- Job: the last link of a 6 kg welding robot. It joins the output of the roll axis to the customer's tool.
- Tool side: ISO 9409-1-40-4-M6, with a 50 h8 rim, a 25 H7 recess, four M6 on a 40 mm circle and a 6 H7 dowel hole on that circle.
- Drive side, 13 mm behind the tool face: a reducer output 30 mm across with six M3 threads on an 18 mm circle, from 30° in steps of 60°, and 3 mm dowels at radius 10.5, at 0° and 120°. It stands 4 mm proud of a fixed case 44 mm across, which must not be touched.
- The output screws go in from the tool side. Tools may enter the recess by up to 5 mm.
- A 5 mm blade, pushed in radially opposite the tool's dowel, sets the axis's zero.
- Load: 23 N m peak about the axis.
- 400 a year, in welding dust.

Everything passes through six M3 screws. At about 3.8 kN each they hold 6 × 3.8 × 0.15 × 9 = 31 N m by friction, above the 23 N m peak, and two dowels back them up. Under each head that preload presses with about 260 MPa, near the yield of 6061 aluminium, so the flange is 42CrMo4.

It is turned, with rim and recess in one chucking so that they run true to each other, then drilled, tapped and reamed on the mill.

The recess is 9 mm deep. The M3 heads take 3 mm of it and leave 6 for the tool's spigot. A 4 mm web remains under the heads, and behind it a 3.5 mm seat centres the flange on the output. The rear face therefore clears the fixed case by 0.5 mm.

Behind the 7 mm rim the body widens to 58 mm. A 5 mm slot in this shoulder, opposite the tool's dowel, takes the blade. If the M6 threads ran right through, a tool's screw that reaches 17 mm below the tool face would strike the fixed case. So they are blind: 11 mm of thread in a hole 13.5 mm deep, which leaves 3 mm of steel behind it, or 1.5 mm at the drill's point. A tool's screws may reach at most 11 mm: longer ones bottom before they clamp the tool, but can't touch the case.

The part in OpenSCAD (millimetres):

```openscad
// Tool flange. z runs from the wrist centre toward the tool: the tool face lies at z = 100, and the tool's dowel at +x.

$fn = 96;
eps = 0.01;

HAND = 100;  // wrist centre to the tool flange
KEYWAY = 5;
LEAD = 0.5;  // lead-in chamfer of seats and spigots
REAM_STOCK = 0.1;  // a side
DOWEL_PRESS = 0.01;  // off the reamed hole of an m6 dowel that has an open way out, and that only its grip holds
PITCH_M6 = 1;  // ISO metric coarse
CLEAR_M3 = 3.4;  // ISO 273 medium

// WAVE_14
WAVE_LENGTH = 38;
WAVE_OUT = 30;
WAVE_OUT_PCD = 18;
WAVE_OUT_BOLTS = 6;
WAVE_DOWEL = 3;
WAVE_DOWELS = [[10.5, 0], [10.5, 120]];  // radius, angle

SEAT_OUT = 49;

// FLANGE: ISO 9409-1-40-4-M6; 6 mm of the recess stay free over the screws' heads
FLANGE_D = 58;
FLANGE_RIM = 50;
FLANGE_RIM_H = 7;
FLANGE_RECESS = 25;
FLANGE_RECESS_H = 9;
FLANGE_PCD = 40;
FLANGE_DOWEL = 6;
FLANGE_T = 16.5;

J6_FACE = SEAT_OUT + WAVE_LENGTH;
BACK = HAND - FLANGE_T;
RIM_FACE = HAND - FLANGE_RIM_H;
RECESS_FACE = HAND - FLANGE_RECESS_H;
CENTRE_BORE = 10;

// Evenly spaced places on a circle; without a start they straddle the x axis.
module ring(pcd, count, start = undef) {
    first = is_undef(start) ? 180 / count : start;
    for (k = [0 : count - 1])
        rotate([0, 0, first + 360 * k / count])
            translate([pcd / 2, 0, 0])
                children();
}

// Holes go down from z = 0.
module drill(d, depth) {
    translate([0, 0, -depth])
        cylinder(d = d, h = depth + eps);
}

module tap(m, pitch, depth) {
    drill(m, depth);
    drill(m - pitch, depth + 2.5 * pitch);
}

module ream(d, depth) {
    drill(d, depth);
    drill(d - 2 * REAM_STOCK, depth + 1);
}

// For the mastering blade: along x.
module keyway(length, depth, r = 2) {
    translate([0, 0, -depth])
        linear_extrude(depth + eps)
            offset(r = r)
                square([length - 2 * r, KEYWAY - 2 * r], center = true);
}

module blank() {
    r = FLANGE_D / 2;
    rim = (FLANGE_RIM - 0.02) / 2;
    seat = WAVE_OUT / 2;
    bore = CENTRE_BORE / 2;
    recess = FLANGE_RECESS / 2;

    outside = [
        [r - LEAD, BACK], [r, BACK + LEAD],
        [r, RIM_FACE - LEAD], [r - LEAD, RIM_FACE],
        [rim, RIM_FACE],
        [rim, HAND - LEAD], [rim - LEAD, HAND]
    ];
    inside = [
        [recess + LEAD, HAND], [recess, HAND - LEAD],
        [recess, RECESS_FACE],
        [bore + LEAD, RECESS_FACE], [bore, RECESS_FACE - LEAD],
        [bore, J6_FACE + LEAD], [bore + LEAD, J6_FACE],
        [seat, J6_FACE],
        [seat, BACK + LEAD], [seat + LEAD, BACK]
    ];
    rotate_extrude($fn = 192)
        polygon(concat(outside, inside));
}

difference() {
    blank();

    // output screws
    translate([0, 0, RECESS_FACE])
        ring(WAVE_OUT_PCD, WAVE_OUT_BOLTS)
            drill(CLEAR_M3, RECESS_FACE - J6_FACE + eps);

    // tool screws
    translate([0, 0, HAND])
        ring(FLANGE_PCD, 4)
            tap(6, PITCH_M6, 11);  // blind, so that no screw reaches the reducer's case

    // dowel
    translate([FLANGE_PCD / 2, 0, HAND])
        ream(FLANGE_DOWEL, FLANGE_DOWEL + 1);

    // output dowels
    for (spot = WAVE_DOWELS)
        rotate([0, 0, spot[1]])
            translate([spot[0], 0, RECESS_FACE])
                ream(WAVE_DOWEL - DOWEL_PRESS, RECESS_FACE - J6_FACE + 1);

    // mastering
    translate([-FLANGE_D / 2, 0, RIM_FACE])
        keyway(6, FLANGE_T - FLANGE_RIM_H + 0.5);
}
```
